Each time the breaker switches, a flag at the front swings 24 degrees and has to work a bought stroke counter further down. Design the connection between them. The flag's pin and the pin on the counter's lever are parallel and 157 apart. Both are 4.75 across and leave 2.4 between shoulder and clip. Some looseness is fine, as the counter's lever swings 42 degrees and needs less to count.

It pushes one way and pulls the other, with 20 N at most. A second flag sweeps past 0.2 mm from one of its faces, so nothing may stand out there. The open front lets some dust in, and nobody will oil it. 10,000 operations, 1,200 a year.

Two pins and 20 N ask for no more than a flat strap. The pins leave 2.4 mm, so I take 2 mm sheet, with 0.2 to spare on each side. It stays flat from end to end, without a bend or rib, because of the flag that passes so close.

Pushing is the harder case. At 9 mm wide the strap buckles sideways only at about 500 N, 25 times the load. That width also leaves 2 mm round each hole, and the ends are simply rounded.

The holes are 5 mm for the 4.75 pins. The 0.25 of play lets the laser cut them to size with no reaming, and keeps the joint free when it is dry and dusty. Mild steel S235 is enough. After cutting, the strap is tumbled to take off the burr and zinc-plated.

The part in build123d (millimetres):

```python
"""Counter link."""

import math
from build123d import *

def polar(radius, angle):
    return Vector(radius * math.cos(math.radians(angle)), radius * math.sin(math.radians(angle)))


def heading(way):
    return math.degrees(math.atan2(way.Y, way.X))


ZERO = Vector(0, 0)
STRAP_T, SMALL_PIN_D = 2, 5
COUNTER_LINK_L = 157


def arm(a, radius_a, b, radius_b):
    """Two circles and the tangents between them."""
    way, flare = heading(b - a), math.degrees(math.acos((radius_a - radius_b) / (b - a).length))
    with BuildSketch() as sketch:
        with BuildLine():
            ThreePointArc(a + polar(radius_a, way + flare), a - polar(radius_a, way), a + polar(radius_a, way - flare))
            ThreePointArc(b + polar(radius_b, way - flare), b + polar(radius_b, way), b + polar(radius_b, way + flare))
            for side in (flare, -flare):
                Line(a + polar(radius_a, way + side), b + polar(radius_b, way + side))
        make_face()
    return sketch.sketch


length = COUNTER_LINK_L
width = 9
thickness = STRAP_T
hole = SMALL_PIN_D
holes = 2

with BuildPart() as link:
    extrude(arm(ZERO, width / 2, Vector(length, 0), width / 2), thickness)
    with Locations(*[(k * length / (holes - 1), 0) for k in range(holes)]):
        Hole(hole / 2)

result = link.part
```
